- An electrode inside the carrying handle of a robotic mower: it senses the hand that lifts the machine.
- Datum: the line through the handle's two screws, which stand 132 mm apart, 66 to each side of the middle.
- It lies against the flat underside of the handle's plastic roof. That face is flat for 160 mm across, from 6 mm in front of the screw line to 16 mm behind it.
- The screws are 3.9 mm, with heads about 7.4 mm across. They pass through the strip from below, and one also clamps a ring terminal.
- The 11 kg mower is carried by the roof and the chassis rim above it; fingers press the strip against the roof.
- Wet hands, rain, fertiliser.
- 10,000 pieces a year.

Fingers must touch bare metal for years outdoors, so paint or plating that wears is no use. I choose stainless 304, stamped flat with both holes in one stroke.

Stamping alone leaves sharp edges, and a burr on one face. The strip fits either face down, so that burr could meet the fingers that lift 11 kg. I therefore have it tumbled after stamping, until the edges of both faces are free of burrs and rounded to about 0.2 mm.

The strip is 146 x 20 mm with 3 mm corners. It sits 4.5 mm off the screw line, reaching 5.5 mm forward and 14.5 mm back, because the fingers curl in behind the screws. The holes are 4.4 mm for 3.9 mm screws.

At 1.2 mm it is no beam: 108 N in the middle of a free 132 mm span would mean 108 x 132 / 4 / 4.8 = 740 MPa. It therefore stays flat against the roof, which carries the load, and needs no folds or ribs. The same screws hold it and make the electrical connection.

The part in FreeCAD (millimetres):

```python
"""Touch strip."""

import FreeCAD as App
import Part
from FreeCAD import Vector

LARGE_CLEAR = 4.4
HANDLE_SCREW = (66, 66.5)
TOUCH_SIZE, TOUCH_SHIFT, TOUCH_T = (146, 20, 3), 4.5, 1.2
TOUCH_EDGE_R = 0.2  # tumbled after stamping: either face may meet the fingers
SIDES = (1, -1)


def both(points):
    """The points and their mirror images on the -x side."""
    return [(side * x, y) for x, y in points for side in SIDES]


length, width, corner_r = TOUCH_SIZE
electrode = Part.makeBox(
    length, width, TOUCH_T, Vector(-length / 2, TOUCH_SHIFT - width / 2, 0)
)
corners = [e for e in electrode.Edges if e.BoundBox.ZLength > TOUCH_T / 2]
electrode = electrode.makeFillet(corner_r, corners)
for x, y in both([(HANDLE_SCREW[0], 0)]):
    electrode = electrode.cut(
        Part.makeCylinder(LARGE_CLEAR / 2, TOUCH_T + 2, Vector(x, y, -1))
    )
rims = [e for e in electrode.Edges if e.BoundBox.ZLength < TOUCH_T / 2]
electrode = electrode.makeFillet(TOUCH_EDGE_R, rims)

result = electrode
Part.show(result)
```
